The elbow of a painted robot arm has an open recess with a ring of large screw heads at its bottom. We want a cover that keeps dust and fingers out and comes off easily for service.

The recess is 209 mm across at its mouth. Round it the cast-iron face is flat out to 260 mm diameter, and has four M5 threads, 10 mm deep, evenly spaced on a 230 mm circle. A 58 mm cable sleeve passes over the cover and moves as the elbow bends, so nothing may stand more than 42 mm off the face, and the cover must get lower toward its rim. The sleeve must not catch on it. The only loads are knocks and the rubbing sleeve. Quantity: 1,500 a year, indoors.

At 1,500 a year a simple moulding tool pays, and PC-ABS stands knocks. The cap is a shallow cup with a flat top and a 3 mm wall. Its side and rounded edge stiffen it, where a flat disc of this thickness would flex more.

It is 216 mm across at the face, so its 210 mm inside just surrounds the recess's mouth. It stands 38 mm high, under the 42 mm limit. A 28 mm radius round the top brings it down toward the rim and gives the cable sleeve nothing to catch on.

Four lugs, 5 mm thick, carry M5 screws on a 230 mm circle. They reach 242 mm across, still on the flat face, and the screws can be undone from outside. Walls and lugs have 2° of draft, and no feature is undercut, so the tool opens in a straight line.

CAD program (FreeCAD, mm):

```python
"""Elbow cap."""

import math
import FreeCAD as App
import Part
from FreeCAD import Vector

CLEAR = {3: 3.4, 4: 4.5, 5: 5.5, 6: 6.6, 8: 9, 10: 11, 12: 13.5, 16: 17.5, 20: 22}


def circle_of(pcd, count, start=0):
    return [polar(pcd / 2, start + 360 * k / count) for k in range(count)]


def polar(radius, angle):
    return radius * math.cos(math.radians(angle)), radius * math.sin(math.radians(angle))


CAP_WALL = 3
CAP_LUG = 5
ELBOW_CAP, ELBOW_CAP_HEIGHT, ELBOW_CAP_EDGE, ELBOW_CAP_HOLES = 216, 38, 28, circle_of(230, 4, 45)
Z = Vector(0, 0, 1)


def sketch(points):
    """A closed outline of lines and arcs."""
    spots, turns, edges = [p[0] for p in points], [], []
    for k, (here, size) in enumerate(points):
        if size == 0:
            turns.append((here, None, here))
            continue
        back = (spots[k - 1] - here).normalize()
        on = (spots[(k + 1) % len(spots)] - here).normalize()
        half = back.getAngle(on) / 2
        run = size / math.tan(half)
        crown = here + (back + on).normalize() * (size / math.sin(half) - size)
        turns.append((here + back * run, crown, here + on * run))
    for k, (start, crown, end) in enumerate(turns):
        if crown is not None:
            edges.append(Part.Arc(start, crown, end).toShape())
        edges.append(Part.LineSegment(end, turns[(k + 1) % len(turns)][0]).toShape())
    return Part.Wire(edges)


def turned(bottom, top, height, edge):
    """Revolves a tapered half section, given by its diameters, about Z."""
    outline = sketch([
        (Vector(0, 0, 0), 0),
        (Vector(bottom / 2, 0, 0), 0),
        (Vector(top / 2, 0, height), edge),
        (Vector(0, 0, height), 0),
    ])
    return Part.Face(outline).revolve(Vector(0, 0, 0), Z, 360)


def lug_outline(d, reach, z, inset):
    """The outline of a lug along +x, moved inwards by inset."""
    slope = (9 - 6) / ((reach + 6) - (d / 2 - 6))
    near, far = d / 2 - 6 + inset, reach + 6 - inset
    near_y, far_y = [6 + slope * (reach + 6 - x) - inset * math.hypot(1, slope) for x in (near, far)]
    return sketch([
        (Vector(near, -near_y, z), 0),
        (Vector(far, -far_y, z), 5 - inset),
        (Vector(far, far_y, z), 5 - inset),
        (Vector(near, near_y, z), 0),
    ])


def cup(d, height, edge, lugs, lug_hole):
    """A moulded cover, open at z = 0, with screw lugs."""
    taper = 2 * height * math.tan(math.radians(2))
    draft = CAP_LUG * math.tan(math.radians(2))
    tabs, drills = [], []
    for x, y in lugs:
        reach = math.hypot(x, y)
        tab = Part.makeLoft([lug_outline(d, reach, 0, 0), lug_outline(d, reach, CAP_LUG, draft)], True, True)
        tabs.append(tab.rotated(Vector(0, 0, 0), Z, math.degrees(math.atan2(y, x))))
        drills.append(Part.makeCylinder(lug_hole / 2, CAP_LUG, Vector(x, y, 0)))
    body = turned(d, d - taper, height, edge).multiFuse(tabs).removeSplitter()
    inside = d - 2 * CAP_WALL
    body = body.cut(turned(inside, inside - taper, height - CAP_WALL, edge - CAP_WALL))
    for drill in drills:
        body = body.cut(drill)
    return body.removeSplitter()


result = cup(ELBOW_CAP, ELBOW_CAP_HEIGHT, ELBOW_CAP_EDGE, ELBOW_CAP_HOLES, CLEAR[5])
Part.show(result)
```
